Behind an underwater vehicle's aft bulkhead stands a ring frame that backs the thin tail skin where the transport cradle bears on it. Four of these parts hold the frame off the bulkhead.

1. The bulkhead's face and the frame's face are 145 mm apart and parallel.
2. At each end an M10 stud stands 20 mm out of the face, on a 170 mm radius from the vehicle's axis. The frame's studs are loose, 60 mm long, and are screwed into the parts first. The 20 mm thick frame then slides over them with 11 mm holes, and a further rod on each stud clamps it against the part.
3. The cradle pushes the frame sideways with 1.6 kN standing. Allow twice that when rolling, shared by the four.
4. Foam blocks are threaded over the parts afterwards, through 22.5 mm holes.
5. They must be tightened on the bulkhead by hand tools, before the foam and the frame go on.
6. The space floods with sea water.

Forty are needed a year.

Each part is a strut that also bends. Held square at both ends, it takes 800 N over 145 mm, which is 800 × 72.5 = 58 N·m at each end.

Hexagon bar gives a spanner its grip anywhere along the length, with no flats to mill. At 19 mm across flats it is 21.9 mm across corners, which just enters the foam's 22.5 mm holes. The bending stress is then about 85 MPa, well under what 6061-T6 bears, and no weld weakens it. The alloy also stands sea water and adds little weight at the tail.

The bar is sawn, and its ends are milled square to 145 mm. The full end faces matter: they carry the bending by pressing on bulkhead and frame, while the stud only holds them shut.

Both ends have an M10 thread 24 mm deep, so a stud that stands out 20 mm never bottoms before the faces meet.

CAD program (build123d, mm):

```python
"""Saddle rod."""

from build123d import *

PITCH = {3: 0.5, 4: 0.7, 5: 0.8, 6: 1, 8: 1.25, 10: 1.5, 12: 1.75}
BANDS = (460, 2500)
WET = 20
ROD_AF = 19
ROD_THREAD = 24
FAIRING_RING_L = 50
FOAM_T = 95
SADDLE_S = BANDS[1] + WET + FAIRING_RING_L + FOAM_T
FLIP = Rot(180, 0, 0)
DOWN = (Align.CENTER, Align.CENTER, Align.MAX)


def bore(places, d, depth):
    with Locations(*places):
        Cylinder(d / 2, depth, align=DOWN, mode=Mode.SUBTRACT)


def tap(places, d, depth):
    """A blind thread, drilled three pitches deeper."""
    bore(places, d, depth)
    bore(places, d - PITCH[d], depth + 3 * PITCH[d])


def hexagon(flats, z0, z1, mode=Mode.ADD):
    with BuildSketch(Plane.XY.offset(z0)) as outline:
        RegularPolygon(flats / 2, 6, major_radius=False)
    extrude(outline.sketch, z1 - z0, mode=mode)


SADDLE_ROD_L = SADDLE_S - BANDS[1] - WET
length = SADDLE_ROD_L

with BuildPart() as bar:
    hexagon(ROD_AF, 0, length)
    tap([FLIP, Pos(0, 0, length)], 10, ROD_THREAD)

result = bar.part
```
